- Hangs a block with two sockets under an opening in a deck, so that the sockets stay below the deck's surface.
- Datum: the opening's middle, on the deck's underside; y to the rear, mm.
- Opening 63 wide by 94 long. The deck has M3 threads from below at x ±18, y ±60.
- The block is 61 × 92 × 10, and its top must lie 5 below the datum. It has M3 threads at x ±24, y -26 and y 19.
- A connector body, 18 × 20, passes down through the block at (-6, -15).
- A 15-way D-sub's rear shell, 27.6 × 10.7, passes down at (0, 34).
- Load: 100 N when a plug is pushed in.
- It must come out from below with the deck in place. 10 a year.

The block's underside has to hang 15 mm below the deck, with access from below. A hat section does this in one piece: a floor, two upright ends and two outward flanges. It is laser cut from 2 mm 5052, which takes the 2 mm inside bends, and needs no welding.

The floor is flat for 94 mm before the bends begin, so the 92 mm block sits clear of the radii. The flanges add 14 mm of flat beyond their bends and take the four deck screws. The floor is 61 mm wide, like the block.

The openings are 20 × 22 mm and 28.8 × 11.4 mm, so the connectors hang from the block and don't touch the bracket. With 100 N over the first opening, 41 mm of floor width is left. Taken between the deck screws, 120 mm apart, the moment is 2.8 N m and the stress about 103 MPa, even if the block adds no stiffness.

The part in CadQuery (millimetres):

```python
"""Window bracket. A hat section under the deck's window; its floor's top is z = 0"""

from math import radians, tan
import cadquery as cq

CLEAR = {3: 3.4, 4: 4.5, 5: 5.5, 6: 6.6}


def pair(x, y, middle=0):
    """Two points, left and right of a middle line."""
    return [(middle - x, y), (middle + x, y)]


WINDOW_L = 94
BRACKET_T, BRACKET_DROP, BRACKET_FLANGE = 2, 15, 14
BRACKET_SCREWS = pair(18, -60) + pair(18, 60)
UNIT_W = 61
UNIT_SCREWS = pair(24, -26) + pair(24, 19)
PLUG_BLOCK_AT = (-6, -15)
PLUG_BLOCK_SIZE = (18, 20)
WINDOW_DSUB_AT = (0, 34)
DSUB = {9: 25.0, 15: 33.3, 25: 47.0}  # IEC 60807-3 fixing centres
DSUB_CUT = (-4.5, 11.4)


def dsub_outline(poles, size):
    """The D of a D-sub, with flanks at 10 degrees."""
    (beyond, high), r, flank = size, 2.6, 80
    width = DSUB[poles] + beyond + 2 * r * (1 / tan(radians(flank / 2)) - 1)
    return cq.Sketch().trapezoid(width, high, flank).vertices().fillet(r)


def connector_cutouts(depth):
    plug_block = (
        cq.Sketch()
        .rect(PLUG_BLOCK_SIZE[0] + 2, PLUG_BLOCK_SIZE[1] + 2)
        .vertices()
        .fillet(2.2)
    )
    plug = cq.Workplane("XY", origin=(*PLUG_BLOCK_AT, 0)).placeSketch(plug_block).extrude(-depth)
    dsub = (
        cq.Workplane("XY", origin=(*WINDOW_DSUB_AT, 0))
        .placeSketch(dsub_outline(15, DSUB_CUT))
        .extrude(-depth)
    )
    return plug.union(dsub)


t = BRACKET_T
end = WINDOW_L / 2
tip = end + 3 * t + BRACKET_FLANGE

# Half the hat section, with bends of inside radius t
bracket = (
    cq.Workplane("YZ")
    .lineTo(end, 0)
    .tangentArcPoint((t, t))
    .lineTo(end + t, BRACKET_DROP - 2 * t)
    .tangentArcPoint((2 * t, 2 * t))
    .lineTo(tip, BRACKET_DROP)
    .lineTo(tip, BRACKET_DROP - t)
    .lineTo(end + 3 * t, BRACKET_DROP - t)
    .tangentArcPoint((-t, -t))
    .lineTo(end + 2 * t, t)
    .tangentArcPoint((-2 * t, -2 * t))
    .lineTo(0, -t)
    .close()
    .extrude(UNIT_W / 2, both=True)
    .mirror("XZ", union=True)
)

bracket = (
    bracket.cut(connector_cutouts(t))
    .copyWorkplane(cq.Workplane("XY", origin=(0, 0, BRACKET_DROP)))
    .pushPoints(UNIT_SCREWS + BRACKET_SCREWS)
    .hole(CLEAR[3])
)

result = bracket
```
